Please draw the lid that closes a mini servo from below and supports what lies above it. Datum: the middle of its outer face, z up, x toward the lead, in mm.

- The middle case, 35.4 x 15.1, sits on it at z 1.9, with a bay 12.8 wide.
- Four 1.6 screws on 31.2 x 11.0 clamp the whole case through this part. Their heads, 2.8 x 0.9, may not stand proud.
- The circuit board's underside lies at z 7.8, and a foam pad presses it down. It may be touched only at x -1.6 and 11.6, y ±4.9. It has 1.2 holes at (-1.6, -4.9) and (11.6, 4.9).
- The motor's end is at z 1.6, centred on x -9.57. Its two solder tags, at x -8.07, y ±3.2, reach down to z 1.0. It is glued, but must not drop if the glue fails.
- The lead's rubber neck, 5.4 wide, crosses the +x end wall with its underside at z 2.2. Its flange ends at x 15.35, is 7 wide and reaches z 6.0. A push of 20 N must not drive it inward.

Yearly need: 30,000.

All these supports rise from one floor in one direction, which suits a plain two-plate moulding in PA6-GF30. The floor is 0.8 mm thick.

Each corner has a relief 1.0 mm deep, so the screw heads lie 0.1 mm below the face, with 0.9 mm of plastic under them.

Four posts of 1.8 mm carry the board on its free corners. Two of them end in 1.0 mm pegs, set diagonally, which locate it. A short stud ends at z 1.5, 0.1 mm below the motor, beside its shaft, to catch it if the glue lets go. The solder tags are only 0.2 mm above the floor, so with a gap of 0.25 mm over the stud the motor would land on them first, 0.05 mm too soon. The stud catches it after 0.1 mm, with the tags still 0.1 mm clear.

A sill in the end wall rises to z 2.5 and squeezes the rubber neck by 0.3 mm. Two buttresses, 1.6 x 1.2 mm, stand 0.05 mm behind the flange, one each side of the lead, and take the push. Two tongues along the long walls, 0.8 mm high and with 0.1 mm of play, centre the lid across the middle case; lengthwise the screws place it, within 0.2 mm.

The model, in FreeCAD:

```python
"""Bottom cover."""

import FreeCAD as App
import Part
from FreeCAD import Vector
from math import asin, copysign, cos, degrees, radians, sin, sqrt, tan


def polar(r, angle, centre=(0, 0)):
    return centre[0] + r * cos(radians(angle)), centre[1] + r * sin(radians(angle))


CASE_L, CASE_W, CORNER_R = 35.4, 15.1, 0.9
BASE_H, SLEEVE_H, RIM_H = 1.9, 12.8, 1.6
SEAM_Z = BASE_H + SLEEVE_H + RIM_H  # upper joint of the case, from which the motor's height is measured
SCREW_PITCH = (31.2, 11.0)
SCREW_CLEAR_D = 1.8
DRAFT = 0.6
FIT = 0.05
LEAD_IN = 0.3
ROOT_R = 0.25  # inside corners of the mouldings
# the servo's gears serve here only to place the motor
FINE, COARSE = 0.3, 0.4
# module, teeth, shift
MOTOR_PINION, WHEEL_1 = (FINE, 9, 0.5), (FINE, 23, -0.3)
PINION_B = (FINE, 10, 0.4)
WHEEL_C, PINION_C = (FINE, 31, -0.2), (COARSE, 9, 0.55)
WHEEL_OUT = (COARSE, 32, -0.65)


def centre_distance(pinion, wheel):
    module, teeth, shift = pinion
    return module * ((teeth + wheel[1]) / 2 + shift + wheel[2])


OUT_AT = (7.1, 0)
C_AT = polar(centre_distance(PINION_C, WHEEL_OUT), 190.4, OUT_AT)
B_AT = polar(centre_distance(PINION_B, WHEEL_C), 137.8, C_AT)
MOTOR_AT = (B_AT[0] - sqrt(centre_distance(MOTOR_PINION, WHEEL_1) ** 2 - B_AT[1] ** 2), 0)
EDGE = 0.1  # chamfer round the outer face
SPIGOT_H, SPIGOT_T, SPIGOT_X, SPIGOT_PLAY = 0.8, 0.8, (-3.6, 13.6), 0.1  # tongues into the sleeve
MOTOR_L = 15
MOTOR_Z = 0.3
SLEEVE_WALL = 1.15
DIE_R = 0.4
BAY_W, BAY_END_X = CASE_W - 2 * SLEEVE_WALL, CASE_L / 2 - SLEEVE_WALL
BASE_FLOOR, NOTCH_L, NOTCH_H = 0.8, 3.7, 1.0
BOARD_POST_D, BOARD_POSTS = 1.8, [(x, y) for x in (-1.6, 11.6) for y in (-4.9, 4.9)]  # on bare corners of the board
PEG_D = 1.0
PEG_H = 1.4
PEGS = BOARD_POSTS[::3]
MOTOR_STOP_D, MOTOR_STOP_R = 1.4, 2.5  # under the motor's cap, beside its shaft
MOTOR_STOP_GAP = 0.1  # less than the 0.2 from the motor's solder tags to the floor
BUTTRESS, BUTTRESS_Y = (1.6, 1.2), 2.9  # two stand behind the strain relief, beside the lead
BOARD_Z = 7.8
LEAD_Z = 3.5
RELIEF_H = 2.6
RELIEF_NECK_W = 5.4
RELIEF_FLANGE_T = 1.2
RELIEF_FLANGE_H = 3.8
RELIEF_SQUEEZE = 0.3  # of the neck by the bottom cover
RELIEF_IN_X = BAY_END_X - RELIEF_FLANGE_T

SCREWS = [(x * SCREW_PITCH[0] / 2, y * SCREW_PITCH[1] / 2) for x in (-1, 1) for y in (-1, 1)]


def edges_at(part, z):
    return [e for e in part.Edges if abs(e.CenterOfMass.z - z) < 0.01 and e.BoundBox.ZLength < 0.01]


def rounded_box(length, width, height, r, x=0, y=0):
    """Box centred on x, y, with its upright edges rounded."""
    box = Part.makeBox(length, width, height, Vector(x - length / 2, y - width / 2, 0))
    return box.makeFillet(r, [e for e in box.Edges if e.BoundBox.ZLength > height / 2])


def corner_blocks(r, height):
    """The four corners, each reaching r past its screw."""
    reach = 4
    side = reach + 2 * r
    return [rounded_box(side, side, height, r, x + copysign(reach / 2, x), y + copysign(reach / 2, y))
            for x, y in SCREWS]


def tray_plan(r):
    """Floor of the tray, passing each screw at a distance of r."""
    screw = (SCREW_PITCH[0] / 2, SCREW_PITCH[1] / 2)
    side_y = screw[1] - r
    end = (BAY_END_X - DIE_R, side_y - DIE_R)  # centres of the corner radii
    turn = degrees(asin(DIE_R / (r + DIE_R)))
    inner = polar(r + DIE_R, 180 + turn, screw)
    edges = []
    for sx in (-1, 1):
        for sy in (-1, 1):
            def at(p):
                return Vector(sx * p[0], sy * p[1], BASE_FLOOR)

            edges += [
                Part.Arc(at((BAY_END_X, end[1])), at(polar(DIE_R, 45, end)), at((end[0], side_y))).toShape(),
                Part.LineSegment(at((end[0], side_y)), at((screw[0], side_y))).toShape(),
                Part.Arc(at((screw[0], side_y)), at(polar(r, (450 + turn) / 2, screw)),
                         at(polar(r, 180 + turn, screw))).toShape(),
                Part.Arc(at(polar(r, 180 + turn, screw)), at(polar(DIE_R, (90 + turn) / 2, inner)),
                         at((inner[0], screw[1]))).toShape(),
            ]
    for s in (-1, 1):
        edges.append(Part.LineSegment(Vector(s * BAY_END_X, -end[1], BASE_FLOOR),
                                      Vector(s * BAY_END_X, end[1], BASE_FLOOR)).toShape())
        edges.append(Part.LineSegment(Vector(-inner[0], s * screw[1], BASE_FLOOR),
                                      Vector(inner[0], s * screw[1], BASE_FLOOR)).toShape())
    return Part.Face(Part.Wire(Part.sortEdges(edges)[0]))


def both_sides(shape):
    return [shape, shape.mirror(Vector(0, 0, 0), Vector(0, 1, 0))]


def spigots():
    """The two tongues that enter the sleeve along its long walls."""
    tongue = Part.makeBox(SPIGOT_X[1] - SPIGOT_X[0], SPIGOT_T, SPIGOT_H,
                          Vector(SPIGOT_X[0], BAY_W / 2 - SPIGOT_PLAY - SPIGOT_T, BASE_H))
    outer = [e for e in edges_at(tongue, BASE_H + SPIGOT_H) if e.CenterOfMass.y > BAY_W / 2 - 2 * SPIGOT_PLAY]
    return both_sides(tongue.makeChamfer(LEAD_IN, outer))


def buttresses():
    height = LEAD_Z - RELIEF_H / 2 + RELIEF_FLANGE_H - BASE_FLOOR
    x1 = RELIEF_IN_X - FIT
    x0 = x1 - BUTTRESS[0]
    y0, y1 = BUTTRESS_Y - BUTTRESS[1] / 2, BUTTRESS_Y + BUTTRESS[1] / 2
    wires = []
    for h in (0, height):
        d, z = h * tan(radians(DRAFT)), BASE_FLOOR + h
        wires.append(Part.makePolygon([
            Vector(x0 + d, y0 + d, z), Vector(x1 - d, y0 + d, z),
            Vector(x1 - d, y1 - d, z), Vector(x0 + d, y1 - d, z), Vector(x0 + d, y0 + d, z)]))
    buttress = Part.makeLoft(wires, True, True)
    top = max(edges_at(buttress, BASE_FLOOR + height), key=lambda e: e.CenterOfMass.x)
    return both_sides(buttress.makeChamfer(2 * LEAD_IN, [top]))


notch_r = NOTCH_L - (CASE_L - SCREW_PITCH[0]) / 2
base = rounded_box(CASE_L, CASE_W, BASE_H, CORNER_R)
for block in corner_blocks(notch_r, NOTCH_H):
    base = base.cut(block)
base = base.removeSplitter()
base = base.makeChamfer(EDGE, edges_at(base, 0))

# tray, tongues and posts
base = base.cut(tray_plan(notch_r + BASE_FLOOR).extrude(Vector(0, 0, BASE_H)))
base = base.makeFillet(ROOT_R, edges_at(base, BASE_FLOOR))
base = base.multiFuse(spigots()).removeSplitter()

neck_w = RELIEF_NECK_W - 2 * SPIGOT_PLAY
neck_rest = Part.makeBox(SLEEVE_WALL, neck_w, LEAD_Z - RELIEF_H / 2 + RELIEF_SQUEEZE - BASE_H,
                         Vector(BAY_END_X, -neck_w / 2, BASE_H))
base = base.fuse(neck_rest).removeSplitter()
base = base.multiFuse(buttresses()).removeSplitter()

posts = []
for x, y in BOARD_POSTS:
    post = Part.makeCone(BOARD_POST_D / 2 + 0.07, BOARD_POST_D / 2, BOARD_Z - BASE_FLOOR, Vector(x, y, BASE_FLOOR))
    post.rotate(Vector(x, y, 0), Vector(0, 0, 1), copysign(90, y))
    posts.append(post)
for x, y in PEGS:
    peg = Part.makeCylinder(PEG_D / 2, PEG_H, Vector(x, y, BOARD_Z))
    posts.append(peg.makeChamfer(LEAD_IN, edges_at(peg, BOARD_Z + PEG_H)))
stop_x, stop_y = polar(MOTOR_STOP_R, 180, MOTOR_AT)
posts.append(Part.makeCylinder(MOTOR_STOP_D / 2, SEAM_Z + MOTOR_Z - MOTOR_L - MOTOR_STOP_GAP - BASE_FLOOR,
                               Vector(stop_x, stop_y, BASE_FLOOR)))
base = base.multiFuse(posts).removeSplitter()

for x, y in SCREWS:
    base = base.cut(Part.makeCylinder(SCREW_CLEAR_D / 2, BASE_H - NOTCH_H, Vector(x, y, NOTCH_H)))

result = base
Part.show(result)
```
